Front half of the gearbox of a solar toy that shows its works; 200,000 a year. Datum: joint face z=0, y up from the table, mm.
- Motor: 8 mm can, axis (0, 61.0), nose z=9.4.
- Shafts, 2 mm, at x=0, y=22.0, 31.8, 41.5, 51.3, ending z=15.3; wheels 15.6 across, outer faces z=5.4, 8.0, 10.6, 13.2.
- Axle gears 25.6 across, 4 thick, centred (±17.7, 17, 0), reach in.
- Rear half: 2.4 mm holes, 3.6 deep, at (±14, 34) and (±14, 65).
- Side plate: 3.8 mm sockets, 3.2 deep, at (±14.4, 42), face z=16.5.
- Barbed 3.8 mm pins at (0, 17) and (±8.5, 17), catching 5 mm behind z=16.5.
- Neck: peg 11 mm long, with a 5 x 1 mm O-ring at y=78.4 for friction, 6.7 mm bore, vertical axis x=5, z=0, seat y=83; its 135° collar, 10 across, 3 high, may swing only 45°; 30 N down, 12.4 mm off axis.

The gears must be seen and the shape is intricate, so I mould it in clear ABS with 1.2 mm walls, open at the joint face.

Each shaft stands in a blind post. The post's tip is the gear's thrust face, 0.2 mm off the wheel, so the posts step with the wheels. They are only 3.3 mm high, because the next wheel's rim passes 1.95 mm from the shaft's centre.

A 5 mm long collar, 0.1 mm under the motor's size, grips its nose. It reaches about 245 degrees round and opens only where the first wheel passes. Side openings 2.6 mm deep let the axle gears in.

The neck's bore needs a slide. Its tube stands above the box on one half only, so a gusset runs down to the floor and a web along the joint face. Half of its rim is left standing. The 135 degree collar then has 180 degrees of room, which gives the 45 degrees of swing.

Solid pegs with three crush ribs meet the rear half and the side plate.

The model, in CadQuery:

```python
"""Front shell."""

from math import radians, sqrt, tan
import cadquery as cq

WALL = 1.2
DRAFT, FINE_DRAFT = 1, 0.7  # degrees; the less on hubs, ribs and core pins
EDGE = 0.5  # radius of the floor's inner edge and of the pads' corners
LEAD = 0.3  # lead-in chamfer
PLAY = 0.25  # running clearance, on a diameter and at each face
SLIP = 0.1  # clearance of a solid peg
CRUSH, CRUSH_L, CRUSH_D = 0.08, 0.8, 0.5  # interference, bearing length and width of a solid peg's three ribs: about 10 N a peg
SOCKET = 3.8
SEAT_L = 2.9  # the straight part of a socket
LEDGE = 5
RING_D = 5
RING_CORD = 1
RING_SQUEEZE = 0.2
RING_SEAT = RING_D + 2 * RING_CORD * (1 - RING_SQUEEZE)
BOSS = 6.4
SPACER_L = 10.5
WEB = 1.4
BODY_Y = 27  # outer face of a side plate
AXLE_X, AXLE_Z = 17.7, 17  # at this spacing the two axle gears mesh in step
FRAME_PIN_PITCH = 8.5
FRAME_PINS = [(k * FRAME_PIN_PITCH, AXLE_Z) for k in (-1, 0, 1)]
FINE, COARSE = 0.5, 0.8  # modules
PINION_TEETH, WHEEL_TEETH, OUTPUT_TEETH, AXLE_TEETH = 9, 30, 16, 30
SHIFT = 0.4
STAGE = FINE * (PINION_TEETH + WHEEL_TEETH) / 2
OUTPUT_Z = AXLE_Z + sqrt((COARSE * (OUTPUT_TEETH + AXLE_TEETH) / 2) ** 2 - AXLE_X**2)
SHAFT_ZS = [OUTPUT_Z + k * STAGE for k in range(4)]  # the output gear's first
MOTOR_Z = OUTPUT_Z + 4 * STAGE
SHAFT_SEAT = 2.05
WHEEL_W, PINION_W, GEAR_STEP = 2, 2.7, 2.6
OUTPUT_Y = (-2.6, 3, 5.4)  # end of its pinion, then the two faces of its wheel
WHEEL_YS = [6 + k * GEAR_STEP for k in range(3)]  # inner face of each compound gear's wheel
GEAR_SPANS = [(OUTPUT_Y[0], OUTPUT_Y[2])] + [(y - PINION_W, y + WHEEL_W) for y in WHEEL_YS]
GEAR_FLOAT = 0.2
WHEEL_R = FINE * (WHEEL_TEETH / 2 + 1 - SHIFT)  # over the teeth
MOTOR_D = 8
MOTOR_Y = 9.4  # its front face
MOTOR_SEAT_L, MOTOR_GRIP = 5, 0.1  # the open collar that holds its nose, and keeps the can from turning
BOX_W, BOX_BOTTOM, BOX_TOP, BOX_R = 24.4, 12, 71.3, 4
BOX_Y = BODY_Y - SPACER_L  # where the side plate's sockets and the barbed pins' shoulders meet the gearbox
FRONT_FLOOR = BOX_Y - WALL
SEAT_W, SEAT_H = 4.6, 3.3  # a shaft's post is flat where the next wheel passes
GEAR_GAP = (4.2, 30, 2.6)  # openings for the axle gears: inner edge, top, depth
COLUMN_X, COLUMN_Z, COLUMN_PEG_L = 14.4, 42, 3.2
LUG_X, LUG_ZS, LUG_D, LUG_H, DOWEL = 14, (34, 65), 5, 3.6, 2.4
NECK_X, NECK_SEAT_Z = 5, 83
NECK_SOCKET, NECK_COLLAR_D, NECK_COLLAR_H = RING_SEAT + 0.1, 10, 3


def pair(x, y):
    return (-x, y), (x, y)


def field(x0, x1, y0, y1, radius=0):
    """A rectangle between limits."""
    sketch = cq.Sketch().push([((x0 + x1) / 2, (y0 + y1) / 2)]).rect(abs(x1 - x0), abs(y1 - y0)).reset()
    return sketch.vertices().fillet(radius).reset() if radius else sketch


def block(x0, x1, y0, y1, z0, z1):
    """A box between limits."""
    middle = ((x0 + x1) / 2, (y0 + y1) / 2, (z0 + z1) / 2)
    return cq.Workplane(origin=middle).box(abs(x1 - x0), abs(y1 - y0), abs(z1 - z0))


def turned(*outline):
    """A solid of revolution about z, from (radius, z) corners."""
    return cq.Workplane("XZ").polyline(outline).close().revolve(360, (0, 0, 0), (0, 1, 0))


def drafted(sketch, start, end, taper=DRAFT):
    """The sketch at its full size on z = start, narrowing toward z = end."""
    return cq.Workplane(origin=(0, 0, start)).placeSketch(sketch).extrude(end - start, taper=taper)


def post(diameter, start, end, taper=DRAFT):
    """A round boss or core pin that narrows from start to end."""
    return turned((0, start), (diameter / 2, start), (diameter / 2 - abs(end - start) * tan(radians(taper)), end), (0, end))


def peg(diameter, root, tip, taper=0):
    """A pin with a lead-in at its tip: straight if it grips, drafted if it runs."""
    r, lead = diameter / 2 - (abs(tip - root) - LEAD) * tan(radians(taper)), LEAD if tip > root else -LEAD
    return turned((0, root), (diameter / 2, root), (r, tip - lead), (r - LEAD, tip), (0, tip))


def ribbed_peg(socket, root, mouth, tip):
    """A solid peg that slips into its socket; three ribs are crushed just inside the mouth, so that a thumb seats it."""
    way, r = 1 if tip > root else -1, CRUSH_D / 2
    end = mouth + way * (LEAD + CRUSH_L)
    pin = peg(socket - SLIP, root, tip, taper=FINE_DRAFT)
    rib = turned((0, root), (r, root), (r, end), (r / 3, end + way * LEAD), (0, end + way * LEAD))
    rib = rib.translate((0, (socket + CRUSH) / 2 - r, 0))
    for angle in (0, 120, 240):
        pin = pin.union(rib.rotate((0, 0, 0), (0, 0, 1), angle))
    return pin


def bore(diameter, mouth, end):
    """The room of a socket: a lead-in, draft as far as it is deeper than its seat, then the straight seat."""
    r, way = diameter / 2, 1 if end > mouth else -1
    cone = abs(end - mouth) - LEAD - SEAT_L
    if cone < 0.5:
        return turned((0, mouth), (r + LEAD, mouth), (r, mouth + way * LEAD), (r, end), (0, end))
    wide = r + cone * tan(radians(FINE_DRAFT))
    return turned((0, mouth), (wide + LEAD, mouth), (wide, mouth + way * LEAD), (r, end - way * SEAT_L), (r, end), (0, end))


def box_outline(inset=0):
    return field(inset - BOX_W / 2, BOX_W / 2 - inset, BOX_BOTTOM + inset, BOX_TOP - inset, BOX_R - inset)


def ears(x, y, diameter, height, taper=DRAFT):
    """Two round-ended lugs that reach out from the gearbox's side walls to +-x."""
    root, r = BOX_W / 2 - WALL + 0.1, diameter / 2
    return (
        cq.Workplane()
        .moveTo(root, y - r)
        .lineTo(x, y - r)
        .threePointArc((x + r, y), (x, y + r))
        .lineTo(root, y + r)
        .close()
        .extrude(height, taper=taper)
        .mirror("YZ", union=True)
    )


def shell(floor):
    """What both shells have. The joint face is z = 0, and y is the height above the table."""
    part = drafted(box_outline(), 0, floor + WALL).faces(">Z").edges().fillet(1.5)
    part = part.union(ears(COLUMN_X, COLUMN_Z, BOSS, BOX_Y, taper=FINE_DRAFT))
    for z in LUG_ZS:
        part = part.union(ears(LUG_X, z, LUG_D, LUG_H))
    part = part.cut(drafted(box_outline(WALL), 0, floor).faces(">Z").edges().fillet(EDGE))
    for side in (1, -1):
        part = part.cut(block(side * GEAR_GAP[0], side * BOX_W, 0, GEAR_GAP[1], 0, GEAR_GAP[2]))
    for x, y in pair(COLUMN_X, COLUMN_Z):
        part = part.union(ribbed_peg(SOCKET, BOX_Y, BOX_Y, BOX_Y + COLUMN_PEG_L).translate((x, y, 0)))
        part = part.cut(post(SOCKET, 0, BOX_Y - WALL, taper=FINE_DRAFT).translate((x, y, 0)))
    return part


def shaft_post(z, floor, tip):
    """It stands in a shell, and its tip is the thrust face of a gear."""
    grow = 2 * (floor - tip) * tan(radians(FINE_DRAFT))
    return (
        cq.Workplane(origin=(0, z, floor + 0.5))
        .slot2D(SEAT_W + grow, SEAT_H + grow)
        .extrude(tip - floor - 0.5, taper=FINE_DRAFT)
    )


def upright(solid):
    """Turned from z to y, the height above the table, on the neck's axis."""
    return solid.rotate((0, 0, 0), (1, 0, 0), -90).translate((NECK_X, 0, 0))


def neck_socket_room():
    """Drawn along z, and turned to y, the height above the table, where it is cut."""
    r = NECK_SOCKET / 2
    return turned((0, NECK_SEAT_Z + NECK_COLLAR_H), (r + LEAD, NECK_SEAT_Z + NECK_COLLAR_H), (r + LEAD, NECK_SEAT_Z), (r, NECK_SEAT_Z - EDGE),
                  (r - (NECK_SEAT_Z - BOX_TOP) * tan(radians(FINE_DRAFT)), BOX_TOP + PLAY), (0, BOX_TOP + PLAY))


wall_top, seat_mouth = BOX_TOP - WALL / 2, MOTOR_Y - MOTOR_SEAT_L
stop_top, gusset_top = NECK_SEAT_Z + NECK_COLLAR_H - PLAY, NECK_SEAT_Z - 3

part = shell(FRONT_FLOOR)
for z in LUG_ZS:
    for x, y in pair(LUG_X, z):
        part = part.union(ribbed_peg(DOWEL, 0, 0, PLAY - LUG_H).translate((x, y, 0)))

# the neck's socket, braced to the floor and along the joint face
neck = upright(post(NECK_COLLAR_D, wall_top, stop_top, taper=0))
neck = neck.cut(block(0, BOX_W, 0, BOX_TOP + PLAY, -NECK_COLLAR_D, 0))
# the half of its rim that is left standing stops the neck's collar both ways
neck = neck.cut(block(NECK_X, NECK_X - NECK_COLLAR_D, NECK_SEAT_Z, stop_top, -NECK_COLLAR_D, NECK_COLLAR_D))
brace = drafted(field(NECK_X - WEB / 2, NECK_X + WEB / 2, wall_top, gusset_top), 0, FRONT_FLOOR - EDGE, taper=FINE_DRAFT)
brace = brace.intersect(
    cq.Workplane("YZ")
    .polyline([(wall_top, 0), (gusset_top, 0), (gusset_top - 0.2, NECK_COLLAR_D / 2), (wall_top, FRONT_FLOOR)])
    .close()
    .extrude(BOX_W)
)
gusset = (
    cq.Workplane()
    .polyline([(NECK_X, wall_top), (NECK_X, gusset_top), (NECK_X - NECK_COLLAR_D / 2, gusset_top), (BOX_R - BOX_W / 2, wall_top)])
    .close()
    .extrude(WALL)
)
neck = neck.union(brace).union(gusset).cut(upright(neck_socket_room()))
part = part.union(neck)

# pads round the frame pins' sockets; the outer two end inside the box's walls
pad_bottom, pad_top = BOX_BOTTOM + WALL / 2, AXLE_Z + BOSS / 2
pad_inner, pad_outer, pad_r = FRAME_PIN_PITCH - BOSS / 2, BOX_W / 2 - WALL / 2, BOX_R - WALL / 2
middle_pad = drafted(field(-BOSS / 2, BOSS / 2, pad_bottom, pad_top + 0.9, EDGE), FRONT_FLOOR + 0.5, BOX_Y - LEDGE)
side_pads = (
    cq.Workplane(origin=(0, 0, FRONT_FLOOR + 0.5))
    .moveTo(pad_inner, pad_bottom)
    .lineTo(pad_outer - pad_r, pad_bottom)
    .tangentArcPoint((pad_r, pad_r))
    .lineTo(pad_outer, pad_top)
    .lineTo(pad_inner + EDGE, pad_top)
    .tangentArcPoint((-EDGE, -EDGE))
    .close()
    .extrude(BOX_Y - LEDGE - FRONT_FLOOR - 0.5, taper=DRAFT)
    .mirror("YZ", union=True)
)
part = part.union(middle_pad).union(side_pads)

# the motor's seat: a collar that reaches two thirds round its nose, and opens only for the first wheel
seat = (
    post(MOTOR_D + 2 * WALL + 0.2, FRONT_FLOOR + 0.5, seat_mouth, taper=FINE_DRAFT)
    .cut(bore(MOTOR_D - MOTOR_GRIP, seat_mouth, MOTOR_Y))
    .cut(post(MOTOR_D - 1.4, MOTOR_Y, FRONT_FLOOR + 0.5, taper=FINE_DRAFT))
    .translate((0, MOTOR_Z, 0))
)
wheel_room = post(2 * (WHEEL_R + 0.4), FRONT_FLOOR + 0.5, seat_mouth, taper=-FINE_DRAFT)
part = part.union(seat.cut(wheel_room.translate((0, SHAFT_ZS[-1], 0))))

for z, (_, outer) in zip(SHAFT_ZS, GEAR_SPANS):
    part = part.union(shaft_post(z, FRONT_FLOOR, outer + GEAR_FLOAT))
    part = part.cut(bore(SHAFT_SEAT, outer + GEAR_FLOAT, FRONT_FLOOR).translate((0, z, 0)))
for x, y in FRAME_PINS:
    part = part.cut(bore(SOCKET, BOX_Y, BOX_Y - LEDGE).translate((x, y, 0)))

result = part
```
